Design the hood over the crawler's motor bay; 50,000 a year. Datum: deck top, centre plane, and the cab's rear wall, measured back.
- Deck posts: x ±12, 22 and 46 back, 18 high, with 2.2 mm screws from below.
- Room: x ±47, 67 back, 39 high; but lid hinges on the deck, 1.1 high, reach in to x ±46.1 at 11.5, 40.5 and 64.5 back.
- Intakes: 2.4 mm pegs at x ±31, 24 and 44 back. Seats start at x 25.2, 17 back, 34.2 high; they are 14 wide and 34 long, and fall 27° outward and 14° rearward. The intakes' floors are slotted at x ±27.5 to 29.6 and ±32 to 33.9, 28 to 40 back.
- Beacon (x 16, 9 back), camera (x −8, 9 back) and snorkel (x 21.5, 39.5 back, 33 high): 2.4 mm pegs.
- Light bar: 59.5 back, on a 14° slope, screws at x ±31.25, lead opening 10.5 × 5.1 at x −15.
- Grille: 69 × 20, on the rear wall. Side panels: 37 × 17, centred 26.5 back.

Motor heat rises inside at x 18 to 35 and must escape. Load: 22 N from above.

Nearly everything on this hood is located by it, so I mould it as one ABS shell with 1.6 mm walls, parted at its lower edge.

The top runs level for 16 mm behind the cab, then falls at 14°, which gives the intakes and the light bar their slope. The sides lean 5° and the end walls 1°, so the shell leaves its mould. Flared skirts carry the side panels, and a raised centre panel stiffens the top. The skirts' lower edges stop at x ±45.8, 0.3 mm short of the deck's lid hinges; at x ±46.3 they would foul them by 0.2 mm.

Four bosses hang from the roof to meet the deck's posts, so no screw shows. Trim pegs go into 2.5 mm holes, with 0.1 mm of play for cement.

The intakes sit in recesses whose floors step down with the wall, at the same thickness. Two slots in each floor, about 2 × 12 mm, let the heat out: some 95 mm² in all, hidden under the intakes. All holes in the top point upward and need no slides. The lead opening goes straight through the roof at 10.5 × 5.1 mm, and passes the light bar's 9.9 × 4.5 mm plug.

The model, in build123d:

```python
"""Engine cover.

x points to the right, y forward and z up, from the vehicle's origin: the deck's top lies at z = 65, and the cab's rear wall at y = -12.
"""

import functools
import math
from build123d import *

WALL = 1.6
DRAFT = 1.0
FINE = 0.6  # draft on deep walls and bosses
PILOT = 1.8
BOSS = 4.6
SIDES = (1, -1)  # right, left
BAR_END = 6.5
STRIP_PADS = -15
LEAD_SLOT = (10.5, 5.1)  # passes a light bar's plug
DECK = 65
COVER_TOP, COVER_HALF, COVER_LEAN = 101, 41, 5
COVER_FRONT, COVER_BREAK, COVER_REAR, COVER_SLOPE = -12.3, -28, -76.8, 14
SHOULDER = 6
FLARE, FLARE_TOP = 45.8, 82  # the skirts' lower edges clear the deck's lid hinges by 0.3
COVER_SCREWS, COVER_SEAT = [(x, y) for x in (-12, 12) for y in (-34, -58)], 83
INTAKE = (25.2, 39.2, -63, -29)
INTAKE_PEGS = [(31, -36), (31, -56)]
INTAKE_SLOTS = [(27.5, 29.6, -52, -40), (32, 33.9, -52, -40)]  # air for the motors; it leaves through these, under the intakes
LOUVRE_Y, LOUVRE_Z = (-66.5, -60.5), (69, 71, 73)  # sham vents behind the side panels
DOME, CAMERA, SNORKEL, SNORKEL_Z = (16, -21), (-8, -21), (21.5, -51.5), 98
REAR_BAR, REAR_BAR_Y = 69, -71.5
TRIM_PEG, CEMENT = 2.4, 0.1  # the trim is cemented in by pegs, with this much play
BASE = (Align.CENTER, Align.CENTER, Align.MIN)


def tan(angle):
    return math.tan(math.radians(angle))


def polar(origin, radius, angle):
    return (origin[0] + radius * math.cos(math.radians(angle)), origin[1] + radius * math.sin(math.radians(angle)))


def bearing(a, b):
    return math.degrees(math.atan2(b[1] - a[1], b[0] - a[0]))


def level(z):
    """Sketch plane with x and y; heights go up."""
    return Plane.XY.offset(z)


def across(y):
    """Sketch plane with x and z; heights go to the rear."""
    return Plane.XZ.offset(-y)


def rect(u0, u1, v0, v1, radius=0):
    return [(u, v, radius) for u, v in ((u0, v0), (u1, v0), (u1, v1), (u0, v1))]


def flipped(points):
    return [(-p[0], *p[1:]) for p in reversed(points)]


def both(half):
    """A symmetric outline from its right half."""
    return half + flipped(half)


def inset(points, by):
    """An outline moved inward. A corner is (u, v) or (u, v, radius)."""
    ring = list(zip(points[-1:] + points[:-1], points, points[1:] + points[:1]))
    way = math.copysign(1, sum(p[0] * q[1] - q[0] * p[1] for _, p, q in ring))
    moved = []
    for before, p, after in ring:
        a, b = (polar((0, 0), way, bearing(*edge) + 90) for edge in ((before, p), (p, after)))
        reach = by / (1 + a[0] * b[0] + a[1] * b[1])
        radius = p[2] if len(p) > 2 else 0
        convex = math.copysign(1, way * (a[0] * b[1] - a[1] * b[0]))
        moved.append((p[0] + reach * (a[0] + b[0]), p[1] + reach * (a[1] + b[1]), radius and max(radius - convex * by, 0.2)))
    return moved


def sketch(plane, points):
    """The face inside an outline, with its corners rounded."""
    with BuildSketch(plane) as drawn:
        Polygon(*[p[:2] for p in points], align=None)
        for p in points:
            if len(p) > 2 and p[2]:
                fillet(drawn.vertices().sort_by_distance((p[0], p[1], 0))[0], p[2])
    return drawn.sketch.face()


def pad(plane, points, height, draft=DRAFT, mode=Mode.ADD):
    """An extrusion that narrows by its draft as it leaves the plane."""
    if not draft:
        return extrude(sketch(plane, points), abs(height), dir=plane.z_dir * math.copysign(1, height), mode=mode)
    return loft([sketch(plane, points), sketch(plane.offset(height), inset(points, abs(height) * tan(draft)))], ruled=True, mode=mode)


def pocket(plane, points, depth, draft=DRAFT):
    pad(plane, points, depth, draft, Mode.SUBTRACT)


def posts(plane, spots, d, height, draft=FINE, mode=Mode.ADD):
    """Round bosses, d across on the plane."""
    with Locations(*[Plane(plane.from_local_coords(spot), z_dir=plane.z_dir * math.copysign(1, height)) for spot in spots]):
        if draft:
            return Cone(d / 2, d / 2 - abs(height) * tan(draft), abs(height), align=BASE, mode=mode)
        return Cylinder(d / 2, abs(height), align=BASE, mode=mode)


def holes(plane, spots, d, depth, draft=0):
    posts(plane, spots, d, depth, draft, Mode.SUBTRACT)


def pilots(plane, spots, depth):
    holes(plane, spots, PILOT, depth, FINE)


def facet(a, b, c):
    """The plane through three points that run anticlockwise as seen from outside."""
    a, b, c = map(Vector, (a, b, c))
    return Plane(a, x_dir=b - a, z_dir=(b - a).cross(c - a))


def mirrored(plane):
    return Plane((-plane.origin.X, plane.origin.Y, plane.origin.Z), z_dir=(-plane.z_dir.X, plane.z_dir.Y, plane.z_dir.Z))


def slope(a, b):
    """The plane through two points (y, z) of the side view; outside lies to the left of a to b."""
    return facet((0, *a), (1, *a), (0, *b))


def flank(a, b):
    """The plane through two points (x, z) of the right side, from the lower to the upper."""
    return facet((a[0], 0, a[1]), (a[0], 1, a[1]), (b[0], 0, b[1]))


def faceted(middle, right, z0, z1, wall=0):
    """A symmetric block between two heights, cut back to its facets, or to a wall's thickness behind them."""
    with BuildPart() as block:
        with Locations((0, 0, z0)):
            Box(200, 320, z1 - z0, align=BASE)
        for plane in (*middle, *right, *map(mirrored, right)):
            split(bisect_by=plane.offset(-wall), keep=Keep.BOTTOM)
    return block.part


def pairs(x, *ys):
    return [(s * x, y) for s in SIDES for y in ys]


def lead_slot(y):
    """The opening under a light bar."""
    return rect(STRIP_PADS - LEAD_SLOT[0] / 2, STRIP_PADS + LEAD_SLOT[0] / 2, y - LEAD_SLOT[1] / 2, y + LEAD_SLOT[1] / 2, 0.5)


def cover_top(y):
    return COVER_TOP - max(COVER_BREAK - y, 0) * tan(COVER_SLOPE)


def cover_half(z):
    return COVER_HALF - (z - DECK) * tan(COVER_LEAN)


COVER_BACK = slope((COVER_REAR, DECK), (COVER_REAR + 10 * tan(DRAFT), DECK + 10))
COVER_FLARE = flank((FLARE, DECK), (cover_half(FLARE_TOP), FLARE_TOP))
INTAKE_SEAT = facet((INTAKE[0], INTAKE[3], cover_top(INTAKE[3]) - 1.5), (INTAKE[0], INTAKE[2], cover_top(INTAKE[2]) - 1.5), (INTAKE[1], INTAKE[3], cover_top(INTAKE[3]) - 8.5))


@functools.cache
def cover_body(wall=0):
    """The cover's hump with its round shoulders; with a wall, the room in it."""
    rows = [(COVER_FRONT + 0.5, 2.4), (COVER_FRONT - 1.6, 0.7), (COVER_FRONT - 4, 0), (COVER_BREAK, 0), (COVER_REAR - 1, 0)]

    def section(y, less):
        top, low = cover_top(y) - less * 0.6 - wall, DECK - abs(wall)
        return sketch(across(y - wall * 0.5 * bool(less)), both([(cover_half(low) - less - wall, low), (cover_half(top) - less - wall, top, SHOULDER - wall)]))

    with BuildPart() as hump:
        loft([section(*row) for row in rows], ruled=True)
        for plane in (COVER_BACK, slope((COVER_FRONT - 10 * tan(DRAFT), DECK + 10), (COVER_FRONT, DECK))):
            split(bisect_by=plane.offset(-wall), keep=Keep.BOTTOM)
    return hump.part


PANEL_EDGE = [(19.7, -28, COVER_TOP + 1.2), (20, -42, COVER_TOP - 0.6), (22, -68, cover_top(-68) + 0.5)]


def cover_swellings(wall=0):
    """The flared skirts and the raised centre panel."""
    flares = faceted([slope((-21, FLARE_TOP), (-17, DECK)), slope((-72, DECK), (-70, FLARE_TOP))], [COVER_FLARE], DECK - wall, FLARE_TOP + 1, wall)
    front, ridge, rear = PANEL_EDGE
    foot = (24.6, ridge[1], cover_top(ridge[1]))
    tops = [slope(front[1:], (front[1] + 2, COVER_TOP - 0.2)), slope(ridge[1:], front[1:]), slope(rear[1:], ridge[1:]), slope((rear[1] + 0.5, 85), (rear[1] + 1, 100))]
    bevels = [facet(ridge, rear, foot), facet(front, ridge, foot)]
    panel = faceted(tops, bevels, 88 - wall, 110, wall) & pad(level(80), rect(wall - 24.8, 24.8 - wall, -70, -20 - wall), 30, mode=Mode.PRIVATE)
    return [flares, panel]


def intake_block(grow, lift):
    """What stands over the intake's sloping seat."""
    with BuildPart() as block:
        pad(level(DECK + 10), rect(INTAKE[0] - grow, INTAKE[1] + 6, INTAKE[2] - grow, INTAKE[3] + grow, 1.5), 30, -FINE)
        split(bisect_by=INTAKE_SEAT.offset(lift), keep=Keep.TOP)
    return block.part


def air_slots(s):
    for x0, x1, y0, y1 in INTAKE_SLOTS:
        pocket(level(COVER_SEAT), rect(s * x0, s * x1, y0, y1, 0.6), 20, 0)


REAR_BAR_SEAT = slope((REAR_BAR_Y, cover_top(REAR_BAR_Y)), (COVER_BREAK, COVER_TOP))


@functools.cache
def cover_room():
    with BuildPart() as room:
        add([cover_body(WALL), *cover_swellings(WALL)])
        add([intake_block(WALL, -WALL), intake_block(WALL, -WALL).mirror(Plane.YZ)], mode=Mode.SUBTRACT)
    return room.part


with BuildPart() as cover:
    add([cover_body(), *cover_swellings()])
    posts(level(SNORKEL_Z), [SNORKEL], 6.4, -4, -DRAFT)
    add([intake_block(0, 0), intake_block(0, 0).mirror(Plane.YZ)], mode=Mode.SUBTRACT)
    add(cover_room(), mode=Mode.SUBTRACT)
    for spot in COVER_SCREWS:
        add(posts(level(COVER_SEAT), [spot], BOSS - 0.2, 25, -FINE, Mode.PRIVATE) & cover_room())
        pilots(level(COVER_SEAT), [spot], cover_top(spot[1]) - COVER_SEAT - 0.8)
    pegs = [DOME, CAMERA, SNORKEL] + [(s * x, y) for s in SIDES for x, y in INTAKE_PEGS]
    holes(level(COVER_SEAT), pegs, TRIM_PEG + CEMENT, 25)
    for s in SIDES:
        air_slots(s)
    for s in SIDES:  # louvres; the slots at the panel's corners end 0.4 above the top and cut nothing
        pocket(level(COVER_TOP + 1.5), rect(s * 21.8, s * 23.6, COVER_BREAK, COVER_BREAK + 1), -1.1)
        for z in LOUVRE_Z:
            skin = COVER_FLARE.intersect(Axis((0, 0, z), (1, 0, 0))).X
            pocket(level(z), rect(s * (skin - 0.6), s * (skin + 1), *LOUVRE_Y), 1.8, -DRAFT)
    bar = REAR_BAR_SEAT.from_local_coords((0, 0, -WALL / 2)).Y
    holes(level(COVER_SEAT), pairs(REAR_BAR / 2 - BAR_END / 2, bar), 3, 12)
    pocket(level(COVER_SEAT), lead_slot(bar), 12, 0)

result = cover.part
```
